Landing gear of a 28 kg drone: four legs, each leaning inward by 20° from a skid up to the body. Measure along the leg from the skid's axis.

A moulded joint holds the foot in an 18.1 mm bore that starts at 12 mm, with a 4 mm cross fastener at 30 mm. Sliding joints with 18.1 mm bores sit at 128 mm, with a 4 mm cross fastener, and at 332 mm, with a 4 mm spring pin. The body's socket, also 18.1 mm, begins at 436 mm and has its floor at 462 mm, with a 4 mm cross fastener at 448 mm. The three fasteners lie in the plane of the lean; the spring pin is square to it.

Worst case is a landing on one skid, with 408 N straight up at the foot. Treat the leg as held only by the socket. It stands in wet, treated crops. Bent legs get replaced, so keep it cheap. 1,600 a year.

Across the leg, 408 N gives 408 × sin 20° = 139 N. At the socket's mouth, 436 mm up, that bends it with 61 N·m.

An 18 mm tube suits the bores, which leaves the wall to choose. In 6061-T6, which yields at about 240 MPa, a 1 mm wall would see 61,000 / 215 = 284 MPa and stay bent. A 1.5 mm wall would see 61,000 / 296 = 206 MPa, with little in hand. A 2 mm wall sees 61,000 / 363 = 168 MPa, plus about 4 MPa from the load along the leg. I take 2 mm.

The leg is stock tube sawn to length and drilled in a jig, then anodised, so a spare costs little. It is 449 mm long, which leaves 0.5 mm free at each end. At 450 mm it would fill all the room between the foot joint's floor and the socket's, so a tube sawn slightly long would keep the 4 mm fasteners out of their holes. With its ends free, the leg passes its lengthwise load, 408 × cos 20° = 383 N, through the fasteners at foot and socket. Each presses on the tube's two walls with 383 / (2 × 2 × 4) = 24 MPa, which is little. The three fastener holes are 4.1 mm for an easy fit. The spring pin's hole is 4 mm, so that the pin grips. It lies square to the plane of bending, on the neutral axis, and so costs the leg almost no strength where the moment is already high.

The model, in CadQuery:

```python
"""Leg."""

import math
import cadquery as cq

ARM_Z = 490
CLAMP_H = 46
LOWER_T = 3
FLOOR_Z = ARM_Z - CLAMP_H / 2
BELLY_Z = FLOOR_Z - LOWER_T
SKID_Z = 13
LEG_SPLAY = 20
LEG_D = 18
LEG_WALL = 2
LEG_SPAN = (BELLY_Z - SKID_Z) / math.cos(math.radians(LEG_SPLAY))  # from the skid's axis to the lower plate
RAIL_ATS = (128, 332)
TEE_FLOOR = 12
SKID_TEE_BOLT = 30
LEG_HOLE = 4.1
LEG_END_GAP = 0.5  # free at each end, so that a tube sawn slightly long still lets the fasteners in
RAIL_PIN_D = 4
LEG_SOCKET_FLOOR = 18
LEG_SOCKET_BOLT = 32


def tube(diameter, wall, start, end):
    return (
        cq.Workplane("XY")
        .workplane(offset=start)
        .circle(diameter / 2)
        .circle(diameter / 2 - wall)
        .extrude(end - start)
    )


LEG_ENDS = (TEE_FLOOR + LEG_END_GAP, LEG_SPAN - LEG_SOCKET_FLOOR - LEG_END_GAP)
LEG_BOLTS = (SKID_TEE_BOLT, RAIL_ATS[0], LEG_SPAN - LEG_SOCKET_BOLT)
LEG_PIN = RAIL_ATS[1]  # on the neutral axis, as a landing already bends the leg hard here

bolt_holes = (
    cq.Workplane("YZ")
    .pushPoints([(0, z) for z in LEG_BOLTS])
    .circle(LEG_HOLE / 2)
    .extrude(LEG_D, both=True)
)
pin_hole = (
    cq.Workplane("XZ")
    .center(0, LEG_PIN)
    .circle(RAIL_PIN_D / 2)
    .extrude(LEG_D, both=True)
)

leg = tube(LEG_D, LEG_WALL, *LEG_ENDS).cut(bolt_holes).cut(pin_hole)

result = leg
```
